This part holds the bearings of a driven wheel on a small sweeping robot. It mounts on a 4 mm plate with a 44.2 mm hole. Datum is the plate's inner face, outward positive.

- Four M5 screws come from outside through the plate, on a 58 mm circle.
- Two 6002 bearings (15 × 32 × 9) lie at −15.5 to −6.5 and at 7 to 16.
- A DIN 472 circlip, 32 × 1.2, retains the inner one.
- An 18 × 30 × 7 shaft seal sits outboard of the bearings.
- A belt pulley surrounds the outer end from 15 on, with a 46.9 mm recess that ends at 26.
- Inboard, the room ends at −23.

The wheel loads the axle with 460 N radially at 56, shocks included. Dust and grit outside. 800 a year.

Both bearings sit in one straight 32 mm bore, so their seats are in line by the way they are cut. The outer bearing rests on a 1.5 mm shoulder that narrows to 28 mm. The circlip groove, 33.7 mm in diameter, lies behind the inner one. Beyond the shoulder a 30 mm bore, 7 mm deep, takes the seal.

The part is turned from aluminium 6061-T6, since all but the screw holes is round. Its 43.9 mm nose locates in the plate and leaves 1.5 mm all round inside the pulley. It ends at 24.5 mm, and the inner end at −19 mm.

With centres 22.5 mm apart, the outer bearing carries 460 × 67/22.5 = 1,370 N. On 32 × 9 mm of seat that is 4.8 MPa. A 68 mm flange, 8 mm thick, lies inside the plate and gives the M5 threads their length.

CAD program (FreeCAD, mm):

```python
"""Axle housing."""

import math

import FreeCAD as App
import Part
from FreeCAD import Vector

HOUSING_PCD = 58
HOUSING = (-19, [(43.9, 11), (68, 8), (43.9, 24.5)])
HOUSING_BORE = (-19, [(32, 35), (28, 1.5), (30, 7)])
CIRCLIP_GROOVE = (33.7, -17, 1.3)  # DIN 472, 32 x 1.2: diameter, start, width


def steps_outline(steps, edge=0.5, sense=1):
    """The points (radius, z) along turned steps with their edges broken; sense is -1 for a bore."""
    z, points, radii = steps[0], [], [d / 2 for d, _ in steps[1]]
    run = lambda rise: 0.6 if 0 < rise < 0.1 else rise  # a slight step is a taper
    for k, (radius, (_, length)) in enumerate(zip(radii, steps[1])):
        low, high = (min(edge, length / 4, max(sense * (radius - radii[j]), 0) if 0 <= j < len(radii) else edge) for j in (k - 1, k + 1))
        points += [(radius - sense * low, z), (radius, z + run(low)), (radius, z + length - run(high)), (radius - sense * high, z + length)]
        z += length
    return list(dict.fromkeys((round(r, 4), round(z, 4)) for r, z in points))


def turned_section(steps, bore, edge=0.5):
    outer = steps_outline(steps, edge)
    inner = steps_outline(bore, min(edge, 0.3), -1)
    points = [Vector(r, 0, z) for r, z in inner + outer[::-1]]
    return Part.Face(Part.makePolygon(points + points[:1]))


def make_axle_housing():
    """Seats for two 6002 bearings, a DIN 472 circlip and an 18 x 30 x 7 seal"""
    d, start, width = CIRCLIP_GROOVE
    housing = turned_section(HOUSING, HOUSING_BORE).revolve(Vector(0, 0, 0), Vector(0, 0, 1), 360)
    housing = housing.cut(Part.makeCylinder(d / 2, width, Vector(0, 0, start)))
    bottom, height = HOUSING[0], sum(length for _, length in HOUSING[1])
    for k in range(4):
        angle = math.radians(45 + 90 * k)
        position = Vector(HOUSING_PCD / 2 * math.cos(angle), HOUSING_PCD / 2 * math.sin(angle), bottom)
        housing = housing.cut(Part.makeCylinder(2.5, height, position))
    return housing


result = make_axle_housing()
Part.show(result)
```
